The wound core of a hub motor has a 55 mm bore, and its axle is only 20 mm thick. We need the piece that joins them, 50,000 a year.

Take z = 0 at the tyre's middle plane. The core sits from z = -19 to 11 and may come out one 0.5 mm sheet longer at the lower end. It must stop at z = 11. A tab in its bore, 4 wide and 1.2 high, runs its full length. An insulating plate with a 57.4 bore lies on the core's upper end.

The axle's seat is 20.02 mm, knurled from z = -9 to 0, with a shoulder at z = -10 and its end at z = 6.1. Cable cores leave the axle below z = -10 and need a free way outward past the lower end.

A turning boss of radius 21 comes down to z = 7, and turning ribs outside it slope from z = 14.7 at the boss to z = 20 at radius 30. Below, stay above z = -24. The motor's torque peaks at 15 N m, and the core runs hot.

A solid block as long as the core would waste metal and block the cores, so this is a rim and a hub joined by three arms, die cast in A380. The arms are 10 wide and 5 high, at z = -3. At 15 N m each carries 15,000 / (3 × 24) = 208 N over 7.5 mm, which bends it to about 20 MPa.

The hub is pressed onto the axle with 0.02 mm. Aluminium outgrows steel by about 0.00001 per K, so on 20 mm that press is gone when both are 100 K warmer. The axle's knurl therefore carries the torque, and the plain end above it centres the hub.

Core seat and hub bore are turned in one chucking, so the core runs true to the axle. The seat is 54.94 mm, which leaves a glue line of 0.03 a side. It runs down to z = -21, 2 mm past the nominal core, so a long stack is still fully carried. A 57.2 mm flange stops the core and passes inside the insulating plate.

The keyway is milled 4.1 wide, right through. Even with no glue, the tab would press on its flank with only about 16 MPa. The rim's inside and the hub's outside taper 2° from the arms' plane, where the die parts.

The part in CadQuery (millimetres):

```python
"""Stator carrier."""

import math
import cadquery as cq

WALL = 3
ROOT_R = 0.8  # at the roots of the arms
LEAD_IN = 0.5
HUB_BORE_D = 20
STATOR_BORE_D = 55
SHEET_T = 0.5
SHEETS = 60
STACK_Z = -19  # cable side
STACK_H = SHEETS * SHEET_T  # the die counts the sheets to this height, within one sheet
TAB_W, TAB_H = 4, 1.2  # keys the core to the carrier
HUB_D = 33
HUB_Z = (-10, 5)
CARRIER_D = STATOR_BORE_D - 0.06  # glue line
CARRIER_IN_R = 24
CARRIER_END_Z = STACK_Z - 2  # the seat outruns the highest stack
CARRIER_FLANGE_D, CARRIER_FLANGE_H = 57.2, 4
KEYWAY_W, KEYWAY_FLOOR_R = TAB_W + 0.1, STATOR_BORE_D / 2 - TAB_H - 0.2  # milled parallel, right through
CARRIER_ARMS = 3
ARM_W, ARM_H, ARM_Z = 10, 5, -3
CARRIER_DRAFT = 2


def tan(degrees):
    return math.tan(math.radians(degrees))


def section(points):
    """A half section through (radius, z) points, to revolve about Z."""
    return cq.Workplane("XZ").polyline(points).close()


rim, flange, hub, bore = CARRIER_D / 2, CARRIER_FLANGE_D / 2, HUB_D / 2, HUB_BORE_D / 2
stack_top = STACK_Z + STACK_H
top, lean = stack_top + CARRIER_FLANGE_H, tan(CARRIER_DRAFT)

carrier = section([
    (CARRIER_IN_R, ARM_Z), (CARRIER_IN_R + (ARM_Z - CARRIER_END_Z) * lean, CARRIER_END_Z), (rim - LEAD_IN, CARRIER_END_Z), (rim, CARRIER_END_Z + LEAD_IN),
    (rim, stack_top), (flange, stack_top), (flange, top), (CARRIER_IN_R + (top - ARM_Z) * lean, top),
]).revolve(360, (0, 0), (0, 1))
carrier = carrier.union(section([
    (hub, ARM_Z), (hub - (HUB_Z[1] - ARM_Z) * lean, HUB_Z[1]), (bore, HUB_Z[1]), (bore, HUB_Z[0] + LEAD_IN), (bore + LEAD_IN, HUB_Z[0]),
    (hub - (ARM_Z - HUB_Z[0]) * lean, HUB_Z[0]),
]).revolve(360, (0, 0), (0, 1)))

edge = ARM_W / 2 - 0.3
arm = (
    cq.Workplane("YZ")
    .workplane(offset=hub - WALL)
    .polyline([(y, ARM_Z + z) for y, z in ((ARM_W / 2, 0), (edge, ARM_H / 2), (-edge, ARM_H / 2), (-ARM_W / 2, 0), (-edge, -ARM_H / 2), (edge, -ARM_H / 2))])
    .close()
    .extrude(CARRIER_IN_R + 1 - hub + WALL)
)
for k in range(CARRIER_ARMS):
    carrier = carrier.union(arm.rotate((0, 0, 0), (0, 0, 1), 360 * k / CARRIER_ARMS + 180))

# the curved edges where the arms run into the hub and the ring, not the parting lines at ARM_Z
carrier = (
    carrier.edges()
    .filter(lambda e: e.geomType() != "LINE" and 0.1 < abs(e.Center().z - ARM_Z) < ARM_H / 2 + 0.1)
    .fillet(ROOT_R)
)

keyway = (
    cq.Workplane("XY", origin=(0, 0, CARRIER_END_Z))
    .center(-KEYWAY_FLOOR_R - WALL / 2, 0)
    .rect(WALL, KEYWAY_W)
    .extrude(top - CARRIER_END_Z)
)
result = carrier.cut(keyway)
```
